We need the ring that joins the drum's shell to its base. Take the drum's axis and the base's top face as datum.

- Shell: a laminate tube, 600 mm outside and 590 inside, standing on the base. Its lower end is bored to 592 mm for a height of 12 mm, to take the ring.
- Base: eight M6 screws come up through it on a 280 mm radius, the first 22.5° from the side, then every 45°. They reach 16.4 mm above the base.
- Guide posts: four, 24 mm thick, with their axes at 252.6 mm radius. They must slide past inside the ring.
- Panel: 120 mm wide and already wired, it stands upright at the front, 281 mm from the axis. The shell and ring come down past it.

Lifting puts up to 1,500 N between shell and base. The shell comes off for every service. Dry air, up to 40 °C. 100 a year.

The ring has to carry 1,500 N, survive repeated unscrewing and pass a panel that stands in its path. I rout it from 12 mm phenolic laminate, which fills the bored seat and puts no metal hoop round the drum.

It is 591.6 mm outside, which leaves 0.2 mm all round for adhesive. Even with the front cut away, the bond has about 20,700 mm², so 1,500 N gives 0.07 MPa. The 530 mm bore clears the guide posts by 0.4 mm.

Screws that are undone at every service would wear threads cut in laminate. The eight holes are therefore tapped M10, for steel inserts with M6 inside. They lie near the middle of the ring's width, with at least 10 mm of laminate on either side.

A 132 mm gap at the front leaves 6 mm on each side of the panel. The nearest holes are 36 mm from its ends.

The part in CadQuery (millimetres):

```python
"""Bottom ring."""

from math import cos, radians, sin
import cadquery as cq


def polar(r, angle):
    return r * cos(radians(angle)), r * sin(radians(angle))


FIT = 0.2
SEAT_D = 592  # bored in the shell's lower end, for this ring
RING_OD, RING_ID = SEAT_D - 2 * FIT, 530
RING_T = 12
RING_GAP = 132
INSERT_D = 10
RING_SCREWS = [polar(280, 22.5 + 45 * i) for i in range(8)]


# Open at the front, so that the shell and ring pass the wired panel
gap = (
    cq.Workplane("XY")
    .center(0, -RING_OD / 2)
    .rect(RING_GAP, RING_OD)
    .extrude(RING_T)
)
ring = (
    cq.Workplane("XY")
    .circle(RING_OD / 2)
    .circle(RING_ID / 2)
    .pushPoints(RING_SCREWS)
    .circle(INSERT_D / 2)
    .extrude(RING_T)
    .cut(gap)
)

result = ring
```
